- The job: close the rear of a servo motor over its encoder, to IP67, and serve as the foot on which the motor stands.
- Datum: the ends of four 6.2 mm collars on the rear bracket. They hold M3 threads at (54.7, 26.7) and its quarter-turn copies, and must earth the cover.
- A 1.5 mm gasket lies round the collars, on a 119 mm square face. The bracket's 111 mm disc reaches 2 mm past the datum into the cover.
- The encoder reaches 19.9 mm past the datum, within 65 mm diameter.
- A 6 mm lead leaves through one flat, 12 mm from the datum. Its rubber bush needs an 8.4 mm hole; its plate is 26.4 x 11.8 mm with two M3 screws 20 mm apart. Outside the same flat the bracket's terminal boss, 38 mm wide, reaches 5.7 mm past the datum, with its back 59.85 mm from the motor's axis; cover and plate must clear it.
- M8 mounting bolts at (±51.3, ±51.3) are tightened past the cover with a key.
- Room: 120 mm square, 27 mm from the datum. 20,000 a year.

A deep, thin-walled box with bosses and notches suits die casting, so it is A380 with 1° of outer draft. It is 23.5 mm deep with a 2.7 mm floor, which leaves 0.9 mm over the encoder.

The rim is machined flat, for the gasket and for contact on the collars. Rim and screw seats stay free of paint, so the screws and collars earth the cover.

The screw heads sit in notches 5.3 mm deep, clear of the surface on which the motor stands. Each corner is recessed to a 10 mm radius about its mounting bolt, to let the key pass. The outlet plate gets a milled seat about 1.1 mm deep in the flat, with bosses behind it for the two M3 threads. The thick corners are cored from the rim side.

The model, in CadQuery:

```python
"""Encoder cover."""

import math
import cadquery as cq

FLANGE = 120
MOUNT_PCD = 145
TIE_PCD = 127.4
TIE_ANGLE = 57.2
BODY, CORNER_R, EDGE_R = 119, 10, 2
COVER_L = 23.5
DRAFT = 1
CORE_DRAFT = 2
STOCK = 0.5
WALL = 2.7
POCKET, TIE_POCKET = ((52.8, 34.2, 3.8), (54.8, 24.5, 2.1)), ((54.4, -26.6, 2.7), (55, -23.5, 2.1))  # x, y and radius of both ends
CORE_R = 0.8
COVER_PILOT_D = 111
COVER_PLAY = 0.2
COVER_SCREW_AT, NOTCH_W, NOTCH_H, COVER_EDGE_R = (54.7, 26.7), 7.6, 5.3, 1.4
M3_CLEAR = 3.4
TAP_RUN_OUT = 1.2
SIGNAL_Z = 11.5
SIGNAL_SCREW_PITCH = 20
SIGNAL_W = 26.4
SIGNAL_H = 11.8
SIGNAL_R = 2
SIGNAL_SEAT_X = 58.2
BUSH_D = 8.4
SIGNAL_TAP_L = 5.8


def polar(radius, angle):
    return radius * math.cos(math.radians(angle)), radius * math.sin(math.radians(angle))


def circle_of(pcd, count, first=0):
    return [polar(pcd / 2, first + 360 * k / count) for k in range(count)]


def four_of(point):
    return circle_of(2 * math.hypot(*point), 4, math.degrees(math.atan2(point[1], point[0])))


def lean(depth, angle=CORE_DRAFT):
    return depth * math.tan(math.radians(angle))


MOUNT_HOLES = circle_of(MOUNT_PCD, 4, 45)
TIE_HOLES = circle_of(TIE_PCD, 4, TIE_ANGLE)
COVER_HOLES = four_of(COVER_SCREW_AT)
SIGNAL_HOLES = [(side * SIGNAL_SCREW_PITCH / 2, 0) for side in (-1, 1)]


def level(z):
    return cq.Workplane("XY", origin=(0, 0, z))


def body_outline(across):
    """A square with a recess for the key round each mounting bolt."""
    a, b = across / 2, MOUNT_HOLES[0][0] - CORNER_R
    corners = [(a, -b), (a, b), (b, b), (b, a), (-b, a), (-b, b), (-a, b), (-a, -b), (-b, -b), (-b, -a), (b, -a), (b, -b)]
    return (
        cq.Sketch()
        .polygon(corners + corners[:1])
        .vertices("not(<X or >X or <Y or >Y)")
        .fillet(CORNER_R)
        .reset()
        .vertices("<X or >X or <Y or >Y")
        .fillet(EDGE_R)
        .reset()
    )


def corner_pocket(ends, z, depth):
    """A drop-shaped pocket that cores out a thick corner."""
    (x0, y0, r0), (x1, y1, r1) = ends
    way = math.degrees(math.atan2(y1 - y0, x1 - x0))
    spread = math.degrees(math.acos((r0 - r1) / math.hypot(x1 - x0, y1 - y0)))

    def on_end(x, y, r, angle):
        dx, dy = polar(r, way + angle)
        return x + dx, y + dy

    return (
        level(z)
        .moveTo(*on_end(x0, y0, r0, spread))
        .threePointArc(on_end(x0, y0, r0, 180), on_end(x0, y0, r0, -spread))
        .lineTo(*on_end(x1, y1, r1, -spread))
        .threePointArc(on_end(x1, y1, r1, 0), on_end(x1, y1, r1, spread))
        .close()
        .extrude(-depth, taper=CORE_DRAFT)
        .faces("<Z")
        .edges()
        .fillet(CORE_R)
    )


SWING = FLANGE / 2 * math.sqrt(2)


def encoder_cover_casting():
    """z = 0 is the rear face. The die parts on the stock above the rim."""
    inner_r, top = COVER_PILOT_D / 2 + COVER_PLAY, COVER_L + STOCK
    casting = (
        level(top)
        .placeSketch(body_outline(BODY))
        .extrude(-top, taper=DRAFT)
        .faces("<Z")
        .edges()
        .fillet(COVER_EDGE_R)
    )

    # notches for the screw heads
    notch = (
        level(NOTCH_H)
        .center(COVER_SCREW_AT[0] + NOTCH_W / 2, COVER_SCREW_AT[1])
        .slot2D(2 * NOTCH_W - 0.3, NOTCH_W - 0.3)
        .extrude(-NOTCH_H, taper=-CORE_DRAFT)
    )
    for k in range(4):
        casting = casting.cut(notch.rotate((0, 0, 0), (0, 0, 1), 90 * k))

    # room for the encoder
    room = level(top).circle(inner_r).extrude(WALL - top, taper=1.5).faces("<Z").edges().fillet(2)
    room = room.cut(
        level(0).pushPoints(COVER_HOLES).circle(NOTCH_W / 2 + 1.8).extrude(NOTCH_H + WALL, taper=CORE_DRAFT)
    )
    # bosses for the outlet's screws
    room = room.cut(
        level(0)
        .pushPoints([(SIGNAL_SEAT_X - 3, y) for y, _ in SIGNAL_HOLES])
        .slot2D(15, 7)
        .extrude(SIGNAL_Z + 3.5, taper=CORE_DRAFT)
    )
    casting = casting.cut(room)

    casting = casting.cut(
        level(top)
        .pushPoints(TIE_HOLES + four_of(POCKET[0][:2]))
        .circle(6.6 / 2)
        .extrude(WALL + 1 - top, taper=CORE_DRAFT)
        .faces("<Z")
        .edges()
        .fillet(CORE_R)
    )
    pocket = corner_pocket(TIE_POCKET, top, top - 2 * WALL - 1)
    for k in range(4):
        casting = casting.cut(pocket.rotate((0, 0, 0), (0, 0, 1), 90 * k))
    return casting.cut(
        level(top)
        .pushPoints(COVER_HOLES)
        .circle(M3_CLEAR / 2 + lean(top - NOTCH_H) - 0.1)
        .extrude(NOTCH_H - top, taper=CORE_DRAFT)
    )


SIGNAL_SEAT = (SIGNAL_W + 0.4, SIGNAL_H + 0.4, SIGNAL_R + 0.2)

cover = encoder_cover_casting()
# the rim is faced for the gasket
cover = cover.cut(level(COVER_L).circle(SWING).extrude(2 * STOCK))

# seat of the outlet plate
side = cq.Workplane("YZ", origin=(SIGNAL_SEAT_X, 0, SIGNAL_Z))
cover = cover.cut(side.rect(*SIGNAL_SEAT[:2]).extrude(2).edges("|X").fillet(SIGNAL_SEAT[2]))
cover = cover.cut(side.circle(BUSH_D / 2).extrude(-5))

# M3
tap_end = SIGNAL_TAP_L + TAP_RUN_OUT
tapped = (
    cq.Workplane("XY", origin=(SIGNAL_SEAT_X, 0, SIGNAL_Z))
    .polyline([
        (0, 0),
        (0, 3 / 2),
        (-SIGNAL_TAP_L, 3 / 2),
        (-SIGNAL_TAP_L, 2.5 / 2),
        (-tap_end, 2.5 / 2),
        (-tap_end - 2.5 / 2 / math.tan(math.radians(70)), 0),
    ])
    .close()
    .revolve(360, (0, 0, 0), (1, 0, 0))
)
for y, z in SIGNAL_HOLES:
    cover = cover.cut(tapped.translate((0, y, z)))

result = cover
```
